A small model-excavator grapple hangs between two side plates. This is the near one; 2,000 are needed a year.

Positions are in mm from the first jaw pivot, x to the rear and y up.
- 5.95 mm pins pass through at (0, 0), (26.8, 1.7) and (16.2, 20.9). The first two carry the jaws and turn in greased holes; the third carries the arm.
- Four cross members meet the plate at (1.1, 36.9), (6.1, 23), (24.2, 25.4) and (18.6, 12.3). Their 4.95 mm round ends reach 1 mm beyond the plate's inner face. An M3x6 cap screw holds each and must enter it by 5 mm.
- The cross members must line up the pin holes with those of the opposite plate.
- A pin pushes with up to 260 N.
- Below the pivot at (26.8, 1.7), a tine swings past 6.5 mm from its axis.
- Outside the inner face there is 6 mm of room.
- It works in wet sand.

Everything lies in one plane, so I laser cut the plate from 2 mm S235 sheet and paint it. The pin holes, the sockets and the faces under the screw heads are masked: pins and cross members have only 0.05 mm of play, which 0.025 mm of paint on the walls would fill, and paint under a head would let its screw work loose. A pin pushing 260 N on 6 x 1.7 mm of hole gives 25 MPa, so 2 mm is ample.

The cross members must locate the plate as well as hold it. I mill four 5 mm sockets, 1 mm deep, in the inner face, in the same clamping that reams the 6 mm pin holes. That leaves 1 mm under each screw head, so an M3x6 enters its member by 5 mm. The screw holes are 3.2 mm, and the sockets do the locating.

Round the jaw pivots the edge has a 5.4 mm radius. That leaves 2.4 mm of steel beside the hole and about 1 mm to the passing tine. The outline narrows between the holes, with 4 mm blends in its hollow corners.

The model, in CadQuery:

```python
"""Head plate. The near one, mirror of the far."""

import math
import cadquery as cq

BORE = 6
LEAD_IN = 0.3           # chamfer at the inner mouth of each pin hole
M3_CLOSE = 3.2
PLATE_T = 2
PIVOT_B, PIVOT_C, MOUNT_A = (0, 0), (26.8, 1.7), (16.2, 20.9)
BAR_AT = (1.1, 36.9)
STANDOFFS_AT = [(6.1, 23), (24.2, 25.4), (18.6, 12.3)]
LOBE_R, CORNER_R = 5.4, 3.4
WAIST = (-1.2, 17.6)
THROAT = [(25.5, 20.8), (26.3, 8)]
SILL = 4                # from the line of the pivots to the plate's lower edge
PLATE_BLEND = 4
SOCKET_D, SOCKET_DEPTH = 5, 1       # in the plates' inner faces: the cross members' spigots bottom in them, and line up the pin holes


def polar(centre, radius, angle):
    a = math.radians(angle)
    return centre[0] + radius * math.cos(a), centre[1] + radius * math.sin(a)


def heading(a, b):
    return math.degrees(math.atan2(b[1] - a[1], b[0] - a[0]))


def tangent(point, centre, radius, side):
    """Where a line from the point touches the circle; side 1 is counter-clockwise from the point's direction."""
    return polar(centre, radius, heading(centre, point) + side * math.degrees(math.acos(radius / math.dist(point, centre))))


def head_plate_blank():
    rear = STANDOFFS_AT[1]
    slope, sill = heading(BAR_AT, rear) + 90, heading(PIVOT_B, PIVOT_C) - 90
    dip = math.degrees(math.acos(SILL / LOBE_R))
    sill_b, sill_c = polar(PIVOT_B, LOBE_R, sill + dip), polar(PIVOT_C, LOBE_R, sill - dip)
    shoulder, chin = tangent(THROAT[1], PIVOT_C, LOBE_R, -1), tangent(THROAT[0], rear, CORNER_R, 1)
    brow, toe = tangent(WAIST, BAR_AT, CORNER_R, -1), tangent(WAIST, PIVOT_B, LOBE_R, 1)
    corners = [sill_b, sill_c, WAIST, *THROAT]
    return (
        cq.Workplane("XY")
        .moveTo(*toe)
        .threePointArc(polar(PIVOT_B, LOBE_R, 240), sill_b)
        .lineTo(*sill_c)
        .threePointArc(polar(PIVOT_C, LOBE_R, 0), shoulder)
        .lineTo(*THROAT[1])
        .lineTo(*THROAT[0])
        .lineTo(*chin)
        .threePointArc(polar(rear, CORNER_R, 0), polar(rear, CORNER_R, slope))
        .lineTo(*polar(BAR_AT, CORNER_R, slope))
        .threePointArc(polar(BAR_AT, CORNER_R, 120), brow)
        .lineTo(*WAIST)
        .close()
        .extrude(-PLATE_T)
        .edges("|Z")
        .filter(lambda e: any(math.dist((e.Center().x, e.Center().y), p) < 0.01 for p in corners))
        .fillet(PLATE_BLEND)
    )


MEMBERS_AT, PINS_AT = [BAR_AT, *STANDOFFS_AT], [MOUNT_A, PIVOT_B, PIVOT_C]


def make_far_head_plate():
    """Its inner face lies on z = 0."""
    return (
        head_plate_blank()
        .pushPoints(PINS_AT)
        .cskHole(BORE, BORE + 2 * LEAD_IN, 90)
        .pushPoints(MEMBERS_AT)
        .cboreHole(M3_CLOSE, SOCKET_D, SOCKET_DEPTH)
    )


far = make_far_head_plate()
result = far.mirror("XY")
```
